A clear cover closes the recess of two headlamps in the right front corner of a robot's skirt. Places are (outward from the middle, ahead of the axle, height), in mm.

- It continues the skirt's face: radius 254 mm at the sill, about a point 24.5 mm across the middle and 25 mm behind the axle.
- The sill is 136 mm high. In it, 46 degrees outward from straight ahead, is a pocket 7 mm wide and 0.8 mm deep.
- The recess ends on a wall from (58, 216) to (71, 177); its back runs on to (169, 137.5).
- The body shell's lower edge above runs from (54, 215, 170) by way of (76, 193, 179) to (172, 138.5, 168). Keep 0.5 mm below it.
- From 134 mm ahead of the axle rearward, the shell hangs down to 147.5 mm. It is pulled off forward, and this part slides past the lens: above 147 mm, stay within 168 mm of the middle.
- The reflectors' rims stand 2 mm off the back wall.
- It is glued in, and must survive a bump from a shoe.
- 500 a year.

Clear, tough and curved in plan: that points to injection-moulded polycarbonate. Acrylic is as clear but cracks more easily when kicked.

The lens is a 2 mm shell with an upright face on the skirt's radius. Above it a sloping face leans back to the body shell's edge. This face is flat and the edge is not straight in plan, so a small ledge remains: midway the shell overhangs by about 3 mm, and near the inner end the lens stands about 4 mm proud. The inside corner between the two faces is rounded to 1 mm: polycarbonate cracks most readily from a sharp corner, and a bump from a shoe could start a crack there. Behind the shell the space stays open for the reflectors. At the sill and the recess's walls it is 0.1 mm small, which is the gap for glue.

The mould opens at 46 degrees outward. The curve runs from 19 to 50 degrees, so no part of it turns more than 27 degrees from the pull, and the whole face draws without slides. The gate is under the lower edge at that same bearing, where the sill's pocket hides its stub and nothing shows in the clear face. Of the three small notches in the program, two cut the ends of the face: one 8 mm high at the inner end and one 6 mm high at the outer. The third, at a height of 161 mm, cuts nothing, because the lens stops there at 168 mm from the middle, just short of it. The inside corners of the two notches, and of the step in the outer end, are rounded to 1 mm for the same reason. The step lies at 146 mm, so that its rounding stays below 147 mm, clear of the shell.

The part in CadQuery (millimetres):

```python
"""Lamp lens right. The robot faces -y and its own left is +x; the origin is on the floor under the middle of the axle.
The lens is drawn on the left and then mirrored to the right."""

import math
import cadquery as cq

WALL = 3  # of the large mouldings
THIN_WALL = 2  # of the small ones
SEAM = 0.5
DRAFT = 1
CORNER_R, THIN_CORNER_R = WALL / 2, THIN_WALL / 2  # inside corners
LENS_ROOF = ((54, -215, 170), (76, -193, 180), (172, -138.5, 171))
LAMP_BACK = ((71, -177, 136), (169, -137.5, 136), (71, -177, 170))
LAMP_END = ((58, -216, 136), (71, -177, 136), (58, -216, 170))
SHELL_FOOT = 147.5
SHELL_HEM = ((0, 182), (49, 182), (50, 170), (54, 170), (76, 179), (172, 168), (210, 168))  # x, z of the lower edge in front
CORNER_Y, CORNER_X = 134, 168  # where that edge steps down to the shoulder of the skirt; the shell slides past outside CORNER_X
BOND = 0.1
SKIRT_CORNER = ((-24.5, 25), 256)
SKIRT_KNEE, SKIRT_SHOULDER = 58, 135
SKIRT_LEAN = 2
SKIRT_PULL = 48  # degrees from straight ahead at which the corner moulds open
LAMP_SILL = 136
LENS_PULL = 46  # degrees from straight ahead at which the lens moulds open
LENS_NOTCHES, LENS_NOTCH = ((19.1, 146), (50.4, 144), (50.4, 161)), (4.5, 8)  # bearing and height of each; width and height


def bearing_of(degrees):
    """The level direction so many degrees from straight ahead toward the robot's left."""
    return cq.Vector(math.sin(math.radians(degrees)), -math.cos(math.radians(degrees)), 0)


def block(xs, ys, zs):
    return cq.Workplane("XY", origin=(xs[0], ys[0], zs[0])).box(
        xs[1] - xs[0], ys[1] - ys[0], zs[1] - zs[0], centered=False
    )


def facet(points, inside, wall=0):
    """The plane through three points, facing away from a point inside and moved in by a wall."""
    a, b, c, inside = (cq.Vector(*p) for p in (*points, inside))
    normal = (b - a).cross(c - a).normalized()
    normal = normal * math.copysign(1, normal.dot(a - inside))
    return cq.Plane(a - normal * wall, normal=normal)


def trim(body, *planes):
    """Keeps what lies behind the planes."""
    for plane in planes:
        body = body.intersect(cq.Workplane(plane).rect(1000, 1000).extrude(-1000))
    return body


def skirt_radius(arc, z):
    return arc[1] - SKIRT_LEAN * (z - SKIRT_KNEE) / (SKIRT_SHOULDER - SKIRT_KNEE)


def drum(arc, wall):
    """One arc of the skirt, from the knee up."""
    low, high = SKIRT_KNEE, 230
    return (
        cq.Workplane("XZ", origin=(*arc[0], 0))
        .polyline([(0, low), (skirt_radius(arc, low) - wall, low), (skirt_radius(arc, high) - wall, high), (0, high)])
        .close()
        .revolve(360, (0, 0, 0), (0, 1, 0))
    )


def lamp_recess(wall):
    inside = (110, -190, 160)
    pull = bearing_of(SKIRT_PULL) * math.tan(math.radians(DRAFT))
    sill = cq.Plane((110, -191, LAMP_SILL - wall), normal=cq.Vector(0, 0, -1) - pull)
    body = trim(
        block((40, 200), (-240, -110), (120, 240)),
        facet(LAMP_BACK, inside, -wall),
        facet(LAMP_END, inside, -wall),
        sill,
    )
    corner = cq.Vertex.makeVertex(*LAMP_BACK[0])
    return body.edges().filter(lambda e: e.distance(corner) < 3 * WALL).fillet(CORNER_R + wall)


def under_shell():
    """Fills the space below the body shell's lower edge. The step lies lower by the radius of its inside corner."""
    far, low = SHELL_HEM[-1]
    foot = SHELL_FOOT - SEAM - THIN_CORNER_R
    step = [(far, 0), (far, foot), (CORNER_X, foot), (CORNER_X, low - SEAM)]
    back = -CORNER_Y - SEAM
    return (
        cq.Workplane("XZ", origin=(0, back, 0))
        .polyline([(0, 0), *step, *((x, z - SEAM) for x, z in SHELL_HEM[-3::-1])])
        .close()
        .extrude(100)
        .edges(cq.selectors.NearestToPointSelector((CORNER_X, back - 50, foot)))  # in the step
        .fillet(THIN_CORNER_R)
    )


def lens_body(wall):
    body = drum(SKIRT_CORNER, wall).intersect(block((20, 210), (-240, -100), (110, 210)))
    return trim(body, facet(LENS_ROOF, (100, -150, 100), wall))


def notch(degrees, z):
    centre = cq.Vector(*SKIRT_CORNER[0], z) + bearing_of(degrees) * skirt_radius(SKIRT_CORNER, z)
    place = cq.Plane(centre, xDir=bearing_of(LENS_PULL + 90), normal=bearing_of(LENS_PULL))
    inner, outer = (
        cq.Sketch().rect(*(size + s / 10 for size in LENS_NOTCH)).vertices().fillet(THIN_CORNER_R)
        for s in (-5, 5)
    )
    return (
        cq.Workplane(place)
        .workplane(offset=-5)
        .placeSketch(inner, outer.moved(cq.Location(cq.Vector(0, 0, 10))))
        .loft(ruled=True)
    )


def lens_outside():
    body = lens_body(0).intersect(under_shell()).intersect(lamp_recess(-BOND))
    for degrees, z in LENS_NOTCHES:
        body = body.cut(notch(degrees, z))
    return body


def lens_room():
    def in_lens(edge):
        at = edge.positionAt(0.5)
        return LENS_ROOF[0][0] < at.x < LENS_ROOF[2][0] and LAMP_SILL < at.z < LENS_ROOF[1][2]

    # between the upright and the sloping face
    return lens_body(THIN_WALL).edges().filter(in_lens).fillet(THIN_CORNER_R)


# A moulded piece is its outer body less the room that the core takes.
lens = lens_outside().cut(lens_room())

result = lens.mirror("YZ")
```
